- Draws the two knees of a scissor jack together, and must hold the load when the hand lets go.
- Datum: the face that pushes on the thrust bearing. Distances run toward the nut.
- Bearing 12 x 28 x 11 mm: first race 3.2 mm thick with a 14 mm bore, last race with a 12 mm bore.
- Plain knee pin: 12.3 mm hole, axis at 23.9 mm.
- Nut: a cross pin 21.8 mm thick, tapped to suit, axis at 433.7 mm when closed; it travels 147 mm toward the datum.
- Two collars, 12.3 mm bore, crimped on at 49.1 to 54.6 and 256.3 to 261.8 mm.
- Crank: a 9.525 mm rod, hinged crosswise 9.5 mm behind the datum between lugs 17.6 mm apart.
- Pull 20.5 kN; torque about 21 N m.
- Our header cuts blanks of 300 mm at most. 200,000 a year.

To hold by itself, the thread must be shallower than its friction angle, about 7° when greased. Tr 12 x 2 climbs at 3.3°. Its 9.5 mm core carries 20,500 / 71 = 289 MPa, plus about 123 MPa of torsion, so the screw is boron steel at 34 HRC.

Head, flange and shank are headed in one piece. A blank at shank size would be about 460 mm long, beyond the header. It's cut instead as roughly 255 mm of 5/8 inch wire, and the shank is reduced.

The 24 mm flange pushes on the bearing. A 13.85 mm spigot centres the first race and the 11.85 mm shank the last. The hexagon is 17 mm across flats, which gives the crank's lugs flat faces with 0.3 mm of room; its cross hole is 9.7 mm.

Thread covers only the last 172.8 mm: the travel, the nut's thickness and 4 mm over. It's rolled, as are the two 10 mm grooves for the collars.

The part in CadQuery (millimetres):

```python
"""Lead screw. Hexagon, flange and screw are one piece."""

from math import asin, ceil, cos, radians, tan
import cadquery as cq

PLAY, PIN_PLAY = 0.3, 0.2  # between walls that turn on each other, and off every pivot pin
ARM, PIVOT_X, PIVOT_Z = 188, 17.5, 48
CLOSED, RAISED = 4.5, 413  # the arms' angle when closed; the height, at full load, of the floor of the jack's top groove, which takes the seam of the car's sill
OVERTRAVEL = 4  # of the nut, from there to its stop
GROOVE_D = 12
STRIP_Z = 81
HEAD_R = 1
KNEE_HOLE = 22
SPOT_DEPTH = 0.5
PITCH = 2
CORE_D = 9.5
NUT_ROOT_D = 12.5
FLANK = 15
ROOT_W = 0.65
CREST_D = 11.95
SHANK_D = 11.85
SPIGOT_D = 13.85
BLANK_D, RUN_OUT, LEAD_IN = 10.7, 4, 1.2
FLANGE_D, FLANGE_T = 24, 3
HEX_AF, HEX_D, HEX_L, HEX_ROUND, CROSS_HOLE_Z = 17, 19, 14, 2, 9.5
BEARING_H = 11
RACE_T = 3.2
SEAT_WEB = 2
COLLAR_D = 15.875
COLLAR_L = 20
CRIMP_D = 10
CRIMP_L = 5.5
ROD_HOLE = 9.7
KNEE_X = PIVOT_X + ARM * cos(radians(CLOSED))
PIN_D = KNEE_HOLE - PIN_PLAY
SPOT_X = PIN_D / 2 - SPOT_DEPTH
SEAT_X = -KNEE_X - PIN_D / 2 - SEAT_WEB
FLANGE_X = SEAT_X - BEARING_H
STROKE = OVERTRAVEL + ceil(2 * ARM * (cos(radians(CLOSED)) - cos(asin((RAISED - PIVOT_Z - STRIP_Z + GROOVE_D) / (2 * ARM)))))
SCREW_L, THREAD_L = KNEE_X + PIN_D / 2 - FLANGE_X, STROKE + PIN_D + RUN_OUT
THRUST_X, STOP_X = -KNEE_X + SPOT_X + PLAY, KNEE_X - SPOT_X - STROKE  # the working faces of the two collars
CRIMPS_Z = FLANGE_X - THRUST_X - COLLAR_L, FLANGE_X - STOP_X + COLLAR_L - CRIMP_L


def thread_groove(root_d, mouth_d):
    """One right-hand turn of the trapezoidal groove, from +x at z = 0."""
    mouth_w = ROOT_W + abs(mouth_d - root_d) * tan(radians(FLANK))
    return (
        cq.Workplane("XZ")
        .polyline([(root_d / 2, -ROOT_W / 2), (mouth_d / 2, -mouth_w / 2), (mouth_d / 2, mouth_w / 2), (root_d / 2, ROOT_W / 2)])
        .close()
        .sweep(cq.Wire.makeHelix(PITCH, PITCH, root_d / 2), isFrenet=True)
    )


def screw_blank():
    """Flange on z = 0, shank down; without grooves or thread."""
    shank_end = -(SCREW_L - THREAD_L - RUN_OUT)
    thread_top = THREAD_L - SCREW_L
    shank = (
        cq.Workplane("XZ")
        .polyline([
            (0, 0),
            (SPIGOT_D / 2, 0),
            (SPIGOT_D / 2, -RACE_T),
            (SHANK_D / 2, -RACE_T - (SPIGOT_D - SHANK_D)),
            (SHANK_D / 2, shank_end),
            (BLANK_D / 2, shank_end - (SHANK_D - BLANK_D)),
            (BLANK_D / 2, thread_top),
            (CREST_D / 2, thread_top),
            (CREST_D / 2, LEAD_IN - SCREW_L),
            (CREST_D / 2 - LEAD_IN, -SCREW_L),
            (0, -SCREW_L),
        ])
        .close()
        .revolve(360, (0, 0, 0), (0, 1, 0))
    )
    flange = cq.Workplane("XY").circle(FLANGE_D / 2).extrude(FLANGE_T).faces(">Z").edges().fillet(HEAD_R)
    flats = cq.Workplane("XY").polygon(6, HEX_AF / cos(radians(30))).extrude(FLANGE_T + HEX_L)
    hexagon = (
        cq.Workplane("XY")
        .circle(HEX_D / 2)
        .extrude(FLANGE_T + HEX_L)
        .faces(">Z")
        .edges()
        .fillet(HEX_ROUND)
        .intersect(flats)
    )
    return shank.union(flange).union(hexagon)


cross_hole = cq.Workplane("XZ", origin=(0, 0, CROSS_HOLE_Z)).circle(ROD_HOLE / 2).extrude(HEX_D, both=True)
screw = screw_blank().cut(cross_hole)
for z in CRIMPS_Z:
    screw = screw.cut(cq.Workplane("XY", origin=(0, 0, z)).circle(COLLAR_D / 2).circle(CRIMP_D / 2).extrude(CRIMP_L))

turn = thread_groove(CORE_D, NUT_ROOT_D).solids().val()
turns = [turn.moved(cq.Location((0, 0, k * PITCH - SCREW_L))) for k in range(-1, ceil(THREAD_L / PITCH))]

result = cq.Workplane(obj=screw.val().cut(*turns).clean())
```
